Function: join the plastic body shell of a patrol robot to its steel base plate, halfway along each front flank. One design should serve left and right.

Datum: the plate's top face, at the line where the shell's inside face would meet it if extended down.
- The shell is 4 mm ABS and leans inward by 4 degrees. Its lower edge is 33 mm above the datum. No screws may show outside.
- A skirt closes the gap below that edge. Its inside face lies 14 mm inside the datum line at the datum's height, and 3.6 mm inside it at the skirt's top, 32.6 mm higher.
- The plate is 4.76 mm steel and ends about 30 mm inside the datum line. It has a 14.5 mm hole 44 mm inside that line.
- An M5 screw comes up through the hole, under a large washer. It threads into a bonding nut with a 20 mm round plate, 6 mm high, which your part holds.

The shell weighs about 10 kg on six fixings; allow 100 N in any direction for knocks. We need 100 a year.

No screw may pass the shell, so the block is bonded to it. It spreads the load over a flange 80 mm long, 50 mm high and 4 mm thick. An upward 100 N, 44 mm from the screw, peels it with at most 4,400 / 33,300 = 0.13 MPa. An outward 100 N at the flange's middle, 61 mm above the plate, is worse: 6,100 / 33,300 + 100 / 4,000 = 0.21 MPa, still little for a structural adhesive. The flange starts 3 mm above the shell's edge, so it stays out of sight, and its face leans with the shell.

From the flange a solid wedge, 28 mm wide, runs inward and down to a flat foot on the plate. The foot ends 30 mm inside the datum line, where the plate ends. The wedge's sloping underside clears the skirt's top edge by 1.3 mm.

The nut lies in a 21 mm pocket, open at the top, on a floor 6 mm thick with a 5.5 mm hole. The screw then squeezes that floor against the plate. It does not pull on the nut's adhesive or bend the wedge.

The block is the same to both sides of its middle, so one piece fits either flank. Leaning faces and an open pocket suit printing in PA12, and it stays unpainted because nobody sees it.

The part in build123d (millimetres):

```python
"""Shell block."""

import math
from build123d import *

def tan(angle):
    return math.tan(math.radians(angle))


def cos(angle):
    return math.cos(math.radians(angle))


UP = (Align.CENTER, Align.CENTER, Align.MIN)
DOWN = (Align.CENTER, Align.CENTER, Align.MAX)
CLEAR = {3: 3.4, 4: 4.5, 5: 5.5, 6: 6.6, 8: 9}  # ISO 273 medium
SILL_Z = 138
FLANK_TAPER = 3
FLANK_LEAN = 4
BASE_Z, PLATE_T = 100, 4.76
FLOOR = BASE_Z + PLATE_T
BLOCK_REACH = (44, 32)
BLOCK_FOOT, BLOCK_FLOOR, BLOCK_POCKET = 14, 6, 21  # half width of its foot; the floor under its nut, and the nut's room


def bore(diameter, depth):
    """A hole down from each current location."""
    Cylinder(diameter / 2, depth, align=DOWN, mode=Mode.SUBTRACT)


def rounded(points, radius=0):
    """A face through (u, v) or (u, v, radius) corners."""
    corners = [(*p, radius)[:3] for p in points]
    turn = sum(a[0] * b[1] - b[0] * a[1] for a, b in zip(corners, corners[1:] + corners[:1]))
    with BuildSketch(mode=Mode.PRIVATE) as shape:
        Polygon(*[c[:2] for c in (corners if turn > 0 else corners[::-1])], align=None)
        for u, v, r in corners:
            if r:
                fillet(shape.vertices().sort_by_distance((u, v, 0))[0], r)
    return shape.sketch


def sill_section(points, lean=tan(FLANK_LEAN) * cos(FLANK_TAPER)):
    """A block's section; x is measured from the leaning inside of the shell where a third value says so."""
    return Plane.XZ * rounded([(x - (lean * z if leans else 0), z) for x, z, leans in points])


def nut_seat(inward):
    """A bonding nut lies on the block's floor, so the screw squeezes the floor and pulls on nothing."""
    with Locations((-inward, 0, BLOCK_FLOOR)):
        Cylinder(BLOCK_POCKET / 2, 100, align=UP, mode=Mode.SUBTRACT)
        bore(CLEAR[5], BLOCK_FLOOR)


inward, sill = BLOCK_REACH[0], SILL_Z - FLOOR + 3
with BuildPart() as block:
    extrude(sill_section([(-inward - BLOCK_FOOT, 0, False), (-inward + BLOCK_FOOT, 0, False), (0, sill, True), (0, sill + 50, True), (-6, sill + 50, True), (-inward - BLOCK_FOOT, 16, False)]), BLOCK_FOOT, both=True)
    extrude(sill_section([(-4, sill, True), (0, sill, True), (0, sill + 50, True), (-4, sill + 50, True)]), 40, both=True)
    nut_seat(inward)

result = block.part
```
